- The mounting flange of a sheet cover over a positioner's tilt drive.
- Datum: the tilt axis, on the flat face of the upright that the cover sits on.
- Upright: four M5 threads at (±105, 69) and (±113, −194) mm.
- Cover wall, welded to the rim, 1.5 mm thick: its outside is 240 mm wide and 100 mm above the axis, with 96 mm shoulder radii centred at (±24, 4). It runs straight down to −165, then turns in round 20 mm radii to end at (±78, −226).
- The cover slides off over the drive, which is 192 mm across and centred on the axis.
- A cable window in the upright, ±48 mm wide from −213 to −164 mm, must stay open.
- No load but the cover's own weight; spatter, and hands at the edge.
- 200 a year.

A closed ring keeps the cover's shape where its wall is open at the bottom, so the rim runs all the way round, with a bar of about 19 mm under the opening.

It reaches 15 mm outside the wall. The screws sit 8 mm out, which leaves about 4 mm of sheet beyond each 5.5 mm hole and keeps them where a key can reach.

The opening follows the wall's inner face. Its top is 98.5 mm above the axis, so the cover passes the drive with 2.5 mm to spare, and its lower edge, at −222 mm, leaves the cable window free.

With so little load, 1.5 mm DC01 matches the wall, which makes an even weld. The rim is laser-cut, its outer edge is ground for hands, and it is powder-coated with the finished cover.

The model, in build123d:

```python
"""Far rim."""

import math
from build123d import *

def polar(r, angle, at=(0, 0)):
    return at[0] + r * math.cos(math.radians(angle)), at[1] + r * math.sin(math.radians(angle))


def inset(circles, by):
    return [(a, b, r - by) for a, b, r in circles]


EDGE_BREAK = 0.4  # the chamfer on cut edges that a hand meets
CLEAR = {3: 3.4, 4: 4.5, 5: 5.5, 6: 6.6, 8: 9, 10: 11, 16: 18, 20: 22}
SKIN_T = 1.5
RIM = 15
FAR_COVER = [(78, -226, 0), (100, -165, 20), (24, 4, 96), (-24, 4, 96), (-100, -165, 20), (-78, -226, 0)]
FAR_RIM = inset(FAR_COVER, -RIM), [(68, -216, 6), *inset(FAR_COVER[1:5], SKIN_T), (-68, -216, 6)]
FAR_PITCHES = [110, -110, 372, -372]


def normal(p, q):
    """The angle of the outward normal of the straight from circle p to circle q."""
    return math.atan2(q[1] - p[1], q[0] - p[0]) - math.acos((p[2] - q[2]) / math.dist(p[:2], q[:2]))


def runs(circles):
    """An outline drawn anticlockwise round circles (a, b, r; r < 0 is hollow, 0 sharp): for each, where it arrives, passes and leaves, and r."""
    normals = [normal(p, q) for p, q in zip(circles, circles[1:] + circles[:1])]
    out = []
    for k, (a, b, r) in enumerate(circles):
        turn = (normals[k] - normals[k - 1]) % math.tau - (math.tau if r < 0 else 0)
        out.append((*[(a + r * math.cos(normals[k - 1] + turn * f), b + r * math.sin(normals[k - 1] + turn * f)) for f in (0, 0.5, 1)], r))
    return out


def outline(circles):
    """The face inside that outline."""
    if len(circles) == 1:
        return Face(Wire.make_circle(circles[0][2], Plane(origin=(*circles[0][:2], 0))))
    path, edges = runs(circles), []
    for (start, middle, end, r), after in zip(path, path[1:] + path[:1]):
        if r:
            edges.append(Edge.make_three_point_arc(start, middle, end))
        if math.dist(end, after[0]) > 1e-6:
            edges.append(Edge.make_line(end, after[0]))
    return Face(Wire(edges))


def straights(chain):
    """Start, end and normal of each straight of a bent strip whose outside runs anticlockwise round the chain's circles."""
    return [(polar(p[2], a, p), polar(q[2], a, q), a) for p, q in zip(chain, chain[1:]) for a in [math.degrees(normal(p, q))]]


def round_strip(chain, s):
    """The point s along the outside of a symmetric strip from its middle, and its normal."""
    lines = straights(chain)
    k = len(lines) // 2
    left = abs(s) + math.dist(*lines[k][:2]) / 2
    for (p, q, a), circle, after in zip(lines[k:], chain[k + 1:], [*lines[k + 1:], lines[-1]]):
        run, turn = math.dist(p, q), math.radians((after[2] - a) % 360)
        if left <= run + turn * circle[2]:
            angle = a + (math.degrees((left - run) / circle[2]) if left > run else 0)
            point = polar(circle[2], angle, circle) if left > run else polar(left, a + 90, p)
            return (point, angle) if s >= 0 else ((-point[0], point[1]), 180 - angle)
        left -= run + turn * circle[2]


def rim_screws(chain, pitches):
    return [polar(8, angle, point) for point, angle in (round_strip(chain, s) for s in pitches)]


FAR_SCREWS = rim_screws(FAR_COVER, FAR_PITCHES)


def circles(places, d):
    return [[(*p, d / 2)] for p in places]


def plate(edge, t, *openings, broken=()):
    """broken lists the faces whose rim is chamfered."""
    with BuildPart(mode=Mode.PRIVATE) as part:
        with BuildSketch():
            add(outline(edge))
            for opening in openings:
                add(outline(opening), mode=Mode.SUBTRACT)
        extrude(amount=t)
        for face in broken:
            chamfer(part.faces().sort_by(Axis.Z)[face].outer_wire().edges(), EDGE_BREAK)
    return part.part


result = plate(FAR_RIM[0], SKIN_T, FAR_RIM[1], *circles(FAR_SCREWS, CLEAR[5]))
```
